A clear plastic pane lies behind the opening of a robot's guard door. Something must hold its edges against the door from inside and spread the pressure of six nuts, which would otherwise mark the plastic.

From the middle of the opening:
- Pane: 4 mm thick, 124 mm wide and 676 mm high, with 6 mm corners.
- View to keep free: 96 × 648 mm, with 4 mm corners like the door's opening.
- M4 × 16 screws come through the door's 2 mm skin and the pane at ±55 mm across, at heights of −331, 0 and +331 mm. Their lock nuts are 7 mm across flats and 5 mm high.
- Hinge leaves stand 68 mm from the centreline.
- Loads: vibration, and 200 N pushed on the pane from outside.
- Concrete dust; 150 a year.

Four separate strips would leave open corners and more pieces to line up, so I make one closed frame. It follows the pane's outline outside and the view inside, which leaves a border 14 mm wide. The nuts sit in its middle with about 3 mm of metal beyond their corners.

It is cut from 4 mm aluminium sheet, 6061-T6. Skin, pane and frame then add up to 10 mm, and a 5 mm nut brings the stack to 15 mm on a 16 mm screw. The holes are 4.5 mm, an ordinary clearance, because the frame expands with the aluminium door.

With six nuts the border spans 331 mm, and that is too far for 200 N pushed there if the frame is 2 mm thick. Even if both long sides and the whole pane share it and the nuts hold their ends rigid, they bow 13 mm and the frame sees about 200 MPa; 5052-H32 sheet yields from about 160 MPa, so such a frame stays bent. Mine is therefore twice as thick and takes four more screws and nuts, at ±55 mm across and heights of ±165.5 mm. I ask the designers of door and pane for holes to match, 4.5 mm in the door and 5.5 mm in the pane. One side alone then carries the push, even if the nuts let it turn freely: 200 N × 165.5 mm / 4 on a section of 14 × 4 mm makes about 220 MPa, and it bows less than 4 mm. That is too much for 5052-H32, but 6061-T6 yields from about 240 MPa. Whether pane and frame spring back is to be tested. The frame stays flat, so a laser-cut blank with powder coating finishes it.

The model, in build123d:

```python
"""Window frame. x runs across from the middle of the opening, y inward from the door's outer face, z up; the middle of the opening lies at z = 514."""

from build123d import *

SKIN = 2
DOOR_DEEP = 20
WINDOW_X, WINDOW_Z, WINDOW_LAP, PANE = 48, (190, 838), 14, 4
FRAME_T = 4  # 6061-T6 sheet
X, Y, Z = Vector(1, 0, 0), Vector(0, 1, 0), Vector(0, 0, 1)
CUT = Mode.SUBTRACT
ON_END = (Align.CENTER, Align.CENTER, Align.MIN)
CLEARANCE = {3: 3.4, 3.5: 3.9, 4: 4.5, 5: 5.5, 6: 6.6, 8: 9}


def at(point, way=Z, across=None):
    """The place whose z axis points along way."""
    return Location(Plane(Vector(point), x_dir=across, z_dir=way))


def oblong(us, vs):
    return [(us[0], vs[0]), (us[1], vs[0]), (us[1], vs[1]), (us[0], vs[1])]


def around(middle, half):
    return middle - half, middle + half


def on(axis, level, outline):
    """An outline as points in space, on the plane square to that axis."""
    return [Vector({"x": (level, u, v), "y": (u, level, v), "z": (u, v, level)}[axis]) for u, v in outline]


def prism(axis, outline, start, end, mode=Mode.ADD, r=0):
    """Sketches an outline square to an axis and extrudes it from start to end."""
    low = min(start, end)
    with BuildSketch({"x": Plane.YZ.offset(low), "y": Plane.XZ.offset(-low), "z": Plane.XY.offset(low)}[axis]) as section:
        Polygon(*outline, align=None)
        if r:
            fillet(section.vertices(), r)
    extrude(section.sketch, amount=abs(end - start), dir={"x": X, "y": Y, "z": Z}[axis], mode=mode)


def boss(points, way, d, length, mode=Mode.ADD):
    with Locations(*(at(p, way) for p in points)):
        Cylinder(d / 2, length, align=ON_END, mode=mode)


def bore(points, way, d, length):
    boss(points, way, d, length, CUT)


# Five nuts a side, so that a push between two of them doesn't leave the frame bent
NUT_PITCH = (WINDOW_Z[1] - WINDOW_Z[0] + 14) / 4
PANE_HOLES = [(x, WINDOW_Z[0] - 7 + NUT_PITCH * k) for x in around(0, WINDOW_X + WINDOW_LAP / 2) for k in range(5)]
PANE_EDGE = oblong(around(0, WINDOW_X + WINDOW_LAP), (WINDOW_Z[0] - WINDOW_LAP, WINDOW_Z[1] + WINDOW_LAP))

with BuildPart() as part:
    prism("y", PANE_EDGE, SKIN + PANE, SKIN + PANE + FRAME_T, r=6)
    prism("y", oblong(around(0, WINDOW_X), WINDOW_Z), 0, DOOR_DEEP, CUT, r=4)
    bore(on("y", 0, PANE_HOLES), Y, CLEARANCE[4], DOOR_DEEP)

result = part.part
```
